- Forty a year, one for each polishing machine.
- It joins a thin round basin wall to the guard's lower track, which lies on top.
- Datum: the basin's axis, and the wall's top edge at z 0.
- Wall: inner diameter 1150.7.
- Track: from radius 544.4 to 592, resting on z 0. Twelve M5 screws come down through it at radius 552.7, the first at 15 degrees, and end at z -5.
- Load: the track and about 6 kg of clear panes, plus hands leaning on the rim.
- Slurry of pH 10 to 11 runs off the track into the basin.

The wall is too thin to take screws in its edge, so it needs an inner ledge. I roll a 34.9 x 6.35 mm flat bar of stainless 304 on edge into a ring of 1150.7 mm outside diameter and weld it inside the wall, flush with the top.

The screws reach 5 mm down, one thread diameter, and the 6.35 mm bar holds all of that. The width carries the ledge 12.3 mm past the screw circle, so the threads have metal on both sides. A cut ring would waste most of a sheet more than a metre square; rolled bar wastes almost nothing.

The twelve M5 holes are tapped after welding, because the heat would pull them off their circle. The ledge stands 4 mm further in than the track, so some slurry will settle there and has to be rinsed off.

The model, in CadQuery:

```python
"""Basin flange."""

import math
import cadquery as cq

BASIN_R = 578
BASIN_T = 2.66
BASIN_FLANGE_W = 34.925
BASIN_FLANGE_T = 6.35
TRACK_BOLT_R = 552.7


def circle_of(radius, count, start=0):
    return [(radius * math.cos(a), radius * math.sin(a)) for a in (math.radians(start + 360 * k / count) for k in range(count))]


TRACK_SCREWS = circle_of(TRACK_BOLT_R, 12, 15)

flange = (
    cq.Workplane("XY")
    .circle(BASIN_R - BASIN_T)
    .circle(BASIN_R - BASIN_T - BASIN_FLANGE_W)
    .extrude(-BASIN_FLANGE_T)
)
screw_holes = cq.Workplane("XY").pushPoints(TRACK_SCREWS).circle(5 / 2).extrude(-BASIN_FLANGE_T)

result = flange.cut(screw_holes)
```
